This piece runs under a gantry beam and links the cutting head to its drive belt. Datum: x from the beam's centre, y up the beam from the knife's axis, z from the bed.

- Belt clamp: sits on your piece at z = 74.3, with M4 threads at x = 0, y = 23 and 53.
- Head: a plate edge facing up the beam at y = 36, from x = 24 to 36.7, with M5 threads at x = 30.35, z = 94 and 108.
- Cable chain: its end bracket hangs from x = -40.5, y = 24, by an M3 screw from below.
- End buffers, 14 and 8 mm in diameter, centred at x = -23.8, z = 71.9, meet your piece at y = 15 and y = 61.

The beam is 38.1 mm wide, and its underside is at z = 77.5. Reckon with 310 N when the head runs down onto the lower buffer; a fall from the top of the beam, with neither power nor braking, may hit harder. 300 a year.

The neighbours lie in one level plane, except the head's edge, which is upright. So it is a flat plate with one tab folded up, laser cut from S460MC, a high-strength steel for folding, tapped for the chain and zinc plated.

The blow at the lower stop sets the thickness. It pulls the head away from the tab: 310 N at 22 mm below the first screw is 6.9 N m. Across that screw's hole 10 mm of width remain, so 4.76 mm steel sees about 180 MPa; 3 mm would see over 450, which leaves next to nothing of this steel's 460 MPa for the twist. The buffer also stands 54 mm to the side, which twists the tab with 16.8 N m, about 180 MPa of shear. Together they make √(180² + 3 × 180²) = 360 MPa, 1.5 times mild steel's yield of 235 MPa, so even this blow would bend a tab of mild steel. Hence the S460MC, which yields at 460 MPa and can be folded at this inside radius of 4.76 mm; the tab bears about 390 N. It stays the weak spot, as a fall from the top may hit harder still: to be tested with a dropped head.

The edges at y = 15 and 61 are the stop faces. A finger to the left carries the chain. The plate's top leaves 3.2 mm under the beam.

The part in FreeCAD (millimetres):

```python
"""Pickup arm, of S460MC steel. Runs under the beam: the belt clamp stands on it, the chain hangs on its finger, the head butts on its tab."""

import math

import FreeCAD as App
import Part
from FreeCAD import Vector

CLEAR = {2: 2.4, 3: 3.4, 4: 4.5, 5: 5.5, 6: 6.6}
WHEEL_W = 11
WHEEL_SPACER = 18.5
CHAIN_X = -40.5
TOOL_X = 70
BACK_T = 12.7
BACK_NOTCH = (36, 122)
BACK_X = WHEEL_W / 2 + WHEEL_SPACER - TOOL_X
FACE_X = BACK_X + BACK_T
PICKUP_Z, PICKUP_T, PICKUP_Y, FINGER_Y, PICKUP_X, TAB_W, TAB_SCREW_Z = 69.5, 4.76, (15, 61), 36, (-50, -28), 15.5, (94, 108)
GRIP_SCREW_Y = (23, 53)
CHAIN_SCREW_Y = 24
UP = Vector(0, 0, 1)
BACK = Vector(0, 1, 0)

GRIP_SCREWS = [Vector(0, y, PICKUP_Z) for y in GRIP_SCREW_Y]
CHAIN_SCREW = Vector(CHAIN_X, CHAIN_SCREW_Y, PICKUP_Z)
TAB_SCREWS = [Vector(TOOL_X + BACK_X + BACK_T / 2, BACK_NOTCH[0], z) for z in TAB_SCREW_Z]


def drill(shape, places, d, depth, way=UP):
    return shape.cut([Part.makeCylinder(d / 2, depth, place, way) for place in places])


def outline(z, corners):
    """A face at height z through square corners (x, y) or (x, y, radius)."""
    points = [Vector(corner[0], corner[1], z) for corner in corners]
    edges = []
    for i, corner in enumerate(corners):
        p = points[i]
        radius = corner[2] if len(corner) > 2 else 0
        a = p + (points[i - 1] - p).normalize() * radius
        b = p + (points[(i + 1) % len(points)] - p).normalize() * radius
        if i == 0:
            first = a
        else:
            edges.append(Part.makeLine(last, a))
        if radius:
            centre = a + b - p
            edges.append(Part.Arc(a, centre + (p - centre).normalize() * radius, b).toShape())
        last = b
    edges.append(Part.makeLine(last, first))
    return Part.Face(Part.Wire(edges))


def bent(x, y, z, root, top, t, radius):
    """The section of a sheet t thick, from root along z and up along y to top, with that inside radius."""
    outer = radius + t
    cy, cz = y + outer, z + outer
    diagonal = math.sqrt(0.5)
    a, b = Vector(x, root, z), Vector(x, cy, z)
    c, d = Vector(x, y, cz), Vector(x, y, top)
    e, f = Vector(x, y + t, top), Vector(x, y + t, cz)
    g, h = Vector(x, cy, z + t), Vector(x, root, z + t)
    outside = Vector(x, cy - outer * diagonal, cz - outer * diagonal)
    inside = Vector(x, cy - radius * diagonal, cz - radius * diagonal)
    return Part.Face(Part.Wire([
        Part.makeLine(a, b),
        Part.Arc(b, outside, c).toShape(),
        Part.makeLine(c, d),
        Part.makeLine(d, e),
        Part.makeLine(e, f),
        Part.Arc(f, inside, g).toShape(),
        Part.makeLine(g, h),
        Part.makeLine(h, a),
    ]))


(y0, y1), right, half = PICKUP_Y, TOOL_X + FACE_X - 0.5, PICKUP_T / 2
left, root = right - TAB_W, BACK_NOTCH[0] + 2 * PICKUP_T + 0.5

flat = [(PICKUP_X[0], y0, 2), (8, y0, 2), (8, root + half, 2), (left, root + half, 2), (left, root), (right, root), (right, y1, 2),
        (PICKUP_X[1], y1, 2), (PICKUP_X[1], FINGER_Y, 2), (PICKUP_X[0], FINGER_Y, 2)]
arm = outline(PICKUP_Z, flat).extrude(UP * PICKUP_T)
tab = bent(left, BACK_NOTCH[0], PICKUP_Z, root, TAB_SCREW_Z[1] + 7, PICKUP_T, PICKUP_T).extrude(Vector(TAB_W, 0, 0))
arm = arm.fuse(tab).removeSplitter()
arm = drill(arm, TAB_SCREWS, CLEAR[5], PICKUP_T, BACK)
arm = drill(arm, GRIP_SCREWS, CLEAR[4], PICKUP_T)
arm = drill(arm, [CHAIN_SCREW], 3, PICKUP_T)

result = arm
Part.show(result)
```
